- Closes the brake end of a wheel motor and holds the rotor's tail bearing. 2,400 rpm, outdoors.
- Datum: the motor housing's open end; "out" is toward the brake.
- Housing: bore 70.05, outside 92 mm. Flange sealant closes the flat joint between its end and the shield. Four M4 through-screws on a 78 mm circle, at 45 degrees to the cover's screws.
- Bearing 12 × 28 × 8 mm, from 3 mm inside the housing to 5 mm out. Behind it a wave washer, 23 to 27.6 mm across, works at 1.4 mm height.
- Windings begin 8 mm inside.
- Brake: its disc rubs on the shield 12 mm out. Three M4 screws on a 66 mm circle, one of them in line with a cover screw; 2 N m.
- Cover: bore 88 mm, slid on from the brake's side, with four radial M3 screws 4.5 mm out. An 85 × 1.5 mm O-ring seals it beyond those screws.
- 120 a year.

Since the brake's disc rubs straight on this part, it is steel, C45, and not aluminium. It is turned: spigot, rim, groove and bearing seat in one chucking, so that the bearing runs true to the housing.

- A 70 mm spigot, 3 mm high, centres it with 0.05 mm of play.
- The seat is 28.02 mm, a sliding fit, so the wave washer can push the bearing along. A lip with a 23 mm bore carries the washer and lets the shaft through.
- The 87.92 mm rim guides the cover. Its groove is 85.6 mm across and squeezes the O-ring by 0.3 mm.
- The brake's blind M4 threads lie under the spigot, where the disc is 15 mm thick, so 4.4 mm stays closed below the drill.
- The M3 holes enter the rim on the open side of the O-ring, so they need no seals.

The part in CadQuery (millimetres):

```python
"""End shield. Steel, since the brake's disc rubs on it; the tail bearing slides in it against a wave washer.

z = 0 is the housing's open end, and z points into the housing, so "out" is -z."""

import cadquery as cq

DRIVE_D = 92
MOTOR_PCD = 78
SHIELD_T = 12
TAIL_BEARING_Z = -5
WAVE_H = 1.4
BRAKE_PCD = 66
COVER_BORE = 88
BRAKE_TAP = 9.2
COVER_TAP = 5.5
THROAT = {"shield": 23}  # the bores inside the bearings' shoulders
PITCH = {3: 0.5, 4: 0.7, 5: 0.8, 6: 1, 8: 1.25, 10: 1.5, 12: 1.75}
CLEAR = {3: 3.4, 4: 4.5, 5: 5.5, 6: 6.6, 8: 9, 10: 10.5}
FRAMELESS_MOTOR_OD = 70  # stator's outer diameter


def half_section(*points):
    """The section of a round piece through (diameter, z), to be revolved about z."""
    return cq.Workplane("XZ").polyline([(d / 2, z) for d, z in points]).close()


def core_of(size):
    return round(size - PITCH[size] + 0.01, 1)


def blind_taps(size, places, length):
    """Tapped holes whose core runs two pitches further."""
    thread = places.circle(size / 2).extrude(length)
    core = places.circle(core_of(size) / 2).extrude(length + 2 * PITCH[size])
    return thread.union(core)


SHIELD_GROOVE = (COVER_BORE - 2.4, -10.4, 2)  # diameter, z, width

rim, (groove, z, width), floor = COVER_BORE - 0.08, SHIELD_GROOVE, TAIL_BEARING_Z - WAVE_H
part = half_section(
    (THROAT["shield"], -SHIELD_T), (rim, -SHIELD_T), (rim, z), (groove, z), (groove, z + width),
    (rim, z + width), (rim, 0), (FRAMELESS_MOTOR_OD, 0), (FRAMELESS_MOTOR_OD, 3), (28.02, 3),
    (28.02, floor), (THROAT["shield"], floor),
).revolve(360, (0, 0, 0), (0, 1, 0))
part = part.faces("<Z").edges(cq.selectors.RadiusNthSelector(-1)).chamfer(0.6)
part = part.faces(">Z").edges().chamfer(0.5)

outside = cq.Workplane("XY", origin=(0, 0, -SHIELD_T))
shield_bolts = outside.polarArray(MOTOR_PCD / 2, 45, 360, 4).circle(CLEAR[4] / 2).extrude(SHIELD_T)
shield_taps = blind_taps(4, outside.polarArray(BRAKE_PCD / 2, 90, 360, 3), BRAKE_TAP)
part = part.cut(shield_bolts).cut(shield_taps)

# outside the O-ring
inward = cq.Plane(origin=(COVER_BORE / 2, 0, -4.5), xDir=(0, 1, 0), normal=(-1, 0, 0))
cover_screw = blind_taps(3, cq.Workplane(inward), COVER_TAP)
for turn in (0, 90, 180, 270):
    part = part.cut(cover_screw.rotate((0, 0, 0), (0, 0, 1), turn))

result = part
```
